A moving carriage has to tell three optical sensors where it is. Please design the piece that breaks their beams.

Datum: the carriage's side face, midway between its two M2 threads, which lie 7 mm apart along the travel. The sensors face the carriage from a fixed board. Their bodies begin 3.1 mm from the side face, and their slots run from there to 5.3 mm. The slots are 2 mm wide, lie along the travel and are centred 4.5 mm below the threads. At mid-travel, two limit beams stand at ±9.5 mm and must break after 5.5 mm of movement. The origin beam stands at −4 mm and must switch exactly at mid-travel, so allow half a millimetre of adjustment each way. Nothing loads the piece but its own screws, whose heads are 3.8 mm wide and 2 mm high. Dry air, 900 a year.

Both switching points lead to one width. A limit beam at 9.5 mm must break after 5.5 mm, so the blade's edge lies 4 mm from the middle. The same edge stands at the origin beam at mid-travel. The blade is therefore 8 mm wide, and it keeps the origin dark over one whole half of the travel.

It reaches 4.7 mm from the carriage: 1.6 mm into the slots, with 0.6 mm left at their bottom. Sheet 0.8 mm thick leaves 0.6 mm either side.

The foot is 13 × 5 mm and has two slots, 3.2 mm long for 2 mm screws. They give the ±0.5 mm of adjustment along the travel. Foot and screw heads together are 2.8 mm high, just short of the sensors.

DC01 sheet is cut on the laser and bent once, with a 0.8 mm inside radius. Blackening protects it and dulls the blade in front of the optics.

The model, in build123d:

```python
"""Flag. Its zero lies between its screws, on the face that bears on the carriage; the blade stands along +z."""

from build123d import *

M2_CLEAR = 2.2
BLADE_Z, BLADE_W, BLADE_L, FLAG_T, FLAG_BEND_R = 22.5, 8, 4.7, 0.8, 0.8
FLAG_W, FLAG_H, FLAG_PITCH, FLAG_SCREW_Z, FLAG_R = 13, 5, 7, 27, 1
FLAG_SLOT = M2_CLEAR + 1  # the flag is slid until the origin sensor switches at mid-travel, and screwed tight there

drop, outside = FLAG_SCREW_Z - BLADE_Z + FLAG_T / 2, FLAG_BEND_R + FLAG_T
with BuildPart() as flag:
    with BuildSketch(Plane.YZ) as side:
        Polygon((0, 0), (0, FLAG_T), (FLAG_T - drop, FLAG_T), (FLAG_T - drop, BLADE_L), (-drop, BLADE_L), (-drop, 0), align=None)
        fillet(side.vertices().sort_by_distance((-drop, 0))[0], outside)
        fillet(side.vertices().sort_by_distance((FLAG_T - drop, FLAG_T))[0], FLAG_BEND_R)
    extrude(amount=BLADE_W / 2, both=True)
    with BuildSketch():
        RectangleRounded(FLAG_W, FLAG_H, FLAG_R)
    extrude(amount=FLAG_T)
    with BuildSketch():
        with GridLocations(FLAG_PITCH, 0, 2, 1):
            SlotOverall(FLAG_SLOT, M2_CLEAR)
    extrude(amount=FLAG_T, mode=Mode.SUBTRACT)

result = flag.part
```
